A bail rocks a breaker's toggle between OFF and ON. Its flat bridge has one lip that pushes toward OFF; the yoke adds the face that pushes toward ON.

Positions are from the bail's pivot axis; x runs along the duct, toward the load end.
- Seat: the bridge's upper face, 99.5 mm from the axis, reaching from x = −16 to 16. Its window spans x = −11.2 to 12.5 and 24 mm each side of the middle. The yoke is welded on.
- The bridge's lip, 43 mm wide, leans in from x = −8.7 at its root to −2 at 115 mm from the axis. It must stay free.
- The toggle, about 12 × 16 mm at its tip, stands between the two faces.
- A cam fork with a 20 mm gap must slip over both faces as the door shuts. It then works 106 to 109 mm from the axis, with up to 150 × 105/78 = 202 N.
- The bail rocks 22°, indoors and dry.
- Quantity: 1,500 a year.

The yoke supplies the lip that the bridge's window has no metal left for. It is laser-cut from 1.9 mm S355 and zinc plated together with the bridge.

In plan it is a C, 76 × 25 mm, open toward the bridge's own lip so that the two never touch. Each arm is 14 mm wide and lies flat on the bridge beyond the window, which gives room for the welds.

The lip is 43 mm wide and leans 22° inward, matching the one opposite. At their tops the pair measures about 11 mm across, so a 20 mm fork has some 4.5 mm to spare on each side when the door comes down. Lower down the lips spread, and the play shrinks where the fork works.

Only about 3 mm stays flat behind the bend. That is too little to rest on a press brake's die, so the lip is formed in a small press tool. The same narrow strip carries the lip's load, hence the stronger steel.

The part in OpenSCAD (millimetres):

```openscad
// Yoke.

$fn = 96;

STRIP = 1.9;
BRIDGE_Z = 97.6;
WINDOW_X = 2.5;
WINDOW_L = 48;
LIP_ROOT = 11.2;
LIP_TOP = 115;
LIP_LEAN = 22;
eps = 0.01;

// Middle of the lip's sheet at a given height.
function lip_x(level) =
    WINDOW_X + LIP_ROOT - (level - BRIDGE_Z - STRIP / 2) * tan(LIP_LEAN);

function arc(centre, r, from, to, steps = 20) =
    [for (i = [0 : steps])
        let (a = from + (to - from) * i / steps)
        centre + r * [cos(a), sin(a)]];

// Sheet bent up from level to the lean of the lip; the inside radius is one thickness.
module bent(root, z, t, width) {
    turn = 90 - LIP_LEAN;
    middle_r = 1.5 * t;
    centre = [lip_x(z) + middle_r * tan(turn / 2), z + middle_r];
    tip = [lip_x(LIP_TOP), LIP_TOP];
    half = t / 2 * [cos(LIP_LEAN), sin(LIP_LEAN)];

    rotate([90, 0, 0])
        linear_extrude(width, center = true)
            polygon(concat(
                [[root, z - t / 2]],
                arc(centre, 2 * t, 270, 270 - turn),
                [tip - half, tip + half],
                arc(centre, t, 270 - turn, 270),
                [[root, z + t / 2]]
            ));
}

// The lip leans over the window, pushes the toggle and leads the cam in as the door shuts.
module lip(z, root) {
    end = WINDOW_L / 2 - 2.5;
    slope = 7 / 10;

    difference() {
        bent(root, z, STRIP, 2 * end);
        translate([lip_x(LIP_TOP), 0, LIP_TOP])
            rotate([0, -LIP_LEAN, 0])
                rotate([90, 0, 90])
                    linear_extrude(2 * STRIP, center = true)
                        polygon([
                            [end - 10 - eps, slope * eps],
                            [end + eps, -7 - slope * eps],
                            [end + eps, slope * eps]
                        ]);
    }
}

z = BRIDGE_Z + STRIP;

union() {
    translate([0, 0, z])
        linear_extrude(STRIP)
            difference() {
                translate([-7, -38]) square([25, 76]);
                translate([-8, -WINDOW_L / 2]) square([23.2, WINDOW_L]);
            }
    lip(z + STRIP / 2, 16);
}
```
